- Left landing gear of a 52 kg spraying quadcopter: it joins two fixings on the frame to two feet.
- Coordinates: x forward, y left from the middle, z up from the ground.
- Frame fixings, in saddles for 25 mm tube: (208, 167, 593), leaning 11° forward on the way down, and (−128, 167, 529), leaning 24° rearward. Each has two M5 bolts 44 mm apart along the leg. There an aluminium liner, 21.7 mm across with a 2.6 mm wall, is bonded into the tube, from 28 mm above the fixing's middle to 50 mm below it, and drilled for the same bolts.
- Feet, for 25 mm tube with its axis at z = 22, each held by an M4 cross bolt: (340, 228), turned 29° inward toward the front, and (−246, 325), straight.
- A compass clamps to the rear leg at (−239, 230, 291) with an M4 bolt.
- Keep clear: with the arms folded, a 90 mm spray disc hangs at (399, 238), 140 mm above the ground.
- Hard landing: 380 N up at each foot.
- Wet, with farm chemicals. 20,000 a year.

One continuous tube can be both legs and the skid, with no joints to crack or corrode. I bend it from 25 × 1.5 mm 6061 in the softer T4 temper, then age it to T6 and drill it in a jig, so the holes come out true after the heat.

The spray disc decides the front. The leg comes straight down at y = 167, which leaves about 13 mm beside the disc. Only at skid height does the tube turn outward, and the front foot sits on that slanting run. The rear leg spreads on its way down to y = 325 for a wide stance. Between the feet the tube rises to 110 mm.

All eight bends share a 62.5 mm radius, 2.5 times the diameter, so one set of tooling does them. The liners keep the bolts from crushing the tube and make up for their holes, so the plain tube just below the rear liner is the weakest place. There, 380 N acts 186 mm out. That is 71 N m on 614 mm³, or about 115 MPa, roughly half of yield even if the other leg gave no help.

The model, in FreeCAD:

```python
"""Left hoop."""

import FreeCAD as App
import Part
from FreeCAD import Vector
from math import atan2, cos, degrees, radians, sin, tan

FRONT, REAR = (335, 618), (-235, 508)  # x and z of the two cross beams
RAKE = degrees(atan2(FRONT[1] - REAR[1], FRONT[0] - REAR[0]))
FRAME_Y = 152
LEG_D, LEG_WALL, LEG_BEND, LEG_TOP, LEG_KNEE, SADDLE_H, SADDLE_BOLT = 25, 1.5, 62.5, -40, 62, 15, 22
LEG_Y, SKID_Y, SKID_Z, ARCH_Y, ARCH_Z = FRAME_Y + SADDLE_H, 325, 22, 298, 110
LEGS = ((208, 11), (-128, -24))  # x on the side beam, lean
SKID_X = (450, 165, 80, -105, -190, -368)
TOE_IN = degrees(atan2(SKID_Y - LEG_Y, SKID_X[0] - SKID_X[1]))  # the front legs come down inside the folded lances
FEET_X = (340, -246)  # the aircraft stands with either pair of arms folded
LEG_BOLTS = [(-SADDLE_BOLT, 0), (SADDLE_BOLT, 0)]
COMPASS_DOWN = 210


def sind(angle):
    return sin(radians(angle))


def cosd(angle):
    return cos(radians(angle))


def tand(angle):
    return tan(radians(angle))


def frame(origin, x_dir, z_dir):
    return App.Placement(origin, App.Rotation(x_dir, z_dir.cross(x_dir), z_dir, "XZY"))


def point(place, x=0, y=0, z=0):
    return Vector(*[round(v, 3) for v in place.multVec(Vector(x, y, z))])


def beam_z(x):
    return REAR[1] + (x - REAR[0]) * tand(RAKE)


def leg_at(leg, side):
    """On the leg's axis between its saddles: x down the leg, z outward."""
    x, lean = leg
    return frame(Vector(x, side * LEG_Y, beam_z(x)), Vector(sind(lean), 0, -cosd(lean)), Vector(0, side, 0))


def hoop_corners(side):
    front, rear = ([point(leg_at(leg, side), x) for x in (LEG_TOP, LEG_KNEE)] for leg in LEGS)
    skid = [Vector(x, side * ARCH_Y, ARCH_Z) if k in (2, 3) else Vector(x, side * (SKID_Y if k % 5 else LEG_Y), SKID_Z) for k, x in enumerate(SKID_X)]
    skid[-1].y = side * SKID_Y
    return front + skid + rear[::-1]


def compass_at():
    """On the axis of the rear left leg: x down the leg, z inward."""
    skid, knee = hoop_corners(1)[-3:-1]
    down = (skid - knee).normalize()
    return frame(knee + down * COMPASS_DOWN, down, down.cross(down.cross(Vector(0, 1, 0))))


def feet_at(side):
    """On the skid's axis: x along it, z outward."""
    return [
        App.Placement(
            Vector(x, side * (SKID_Y - (x - SKID_X[1]) * tand(toe)), SKID_Z),
            App.Rotation(Vector(1, 0, 0), -90 * side) * App.Rotation(Vector(0, 1, 0), toe),
        )
        for x, toe in zip(FEET_X, (TOE_IN, 0))
    ]


def hoop_holes(side):
    """(diameter, place) of the cross holes, drilled along the place's z."""
    bolts = [leg_at(leg, side) * App.Placement(Vector(x, y, 0), App.Rotation()) for leg in LEGS for x, y in LEG_BOLTS]
    return [(5.3, place) for place in bolts] + [(4.5, place) for place in feet_at(side) + [compass_at()] * (side > 0)]


side = 1

corners = hoop_corners(side)
edges = []
start = corners[0]
for before, corner, after in zip(corners, corners[1:], corners[2:]):
    into, out = (corner - before).normalize(), (after - corner).normalize()
    half = into.getAngle(out) / 2
    setback = LEG_BEND * tan(half)
    bend_start, bend_end = corner - into * setback, corner + out * setback
    middle = corner + (out - into).normalize() * (LEG_BEND / cos(half) - LEG_BEND)
    edges.append(Part.LineSegment(start, bend_start).toShape())
    edges.append(Part.Arc(bend_start, middle, bend_end).toShape())
    start = bend_end
edges.append(Part.LineSegment(start, corners[-1]).toShape())
path = Part.Wire(edges)


def rod(radius):
    """A solid round bar along the path."""
    circle = Part.Circle(corners[0], corners[1] - corners[0], radius)
    return path.makePipeShell([Part.Wire(circle.toShape())], True, False)


part = rod(LEG_D / 2).cut(rod(LEG_D / 2 - LEG_WALL))
for d, place in hoop_holes(side):
    drill = Part.makeCylinder(d / 2, 2 * LEG_D, Vector(0, 0, -LEG_D))
    part = part.cut(drill.transformed(place.toMatrix()))

result = part
Part.show(result)
```
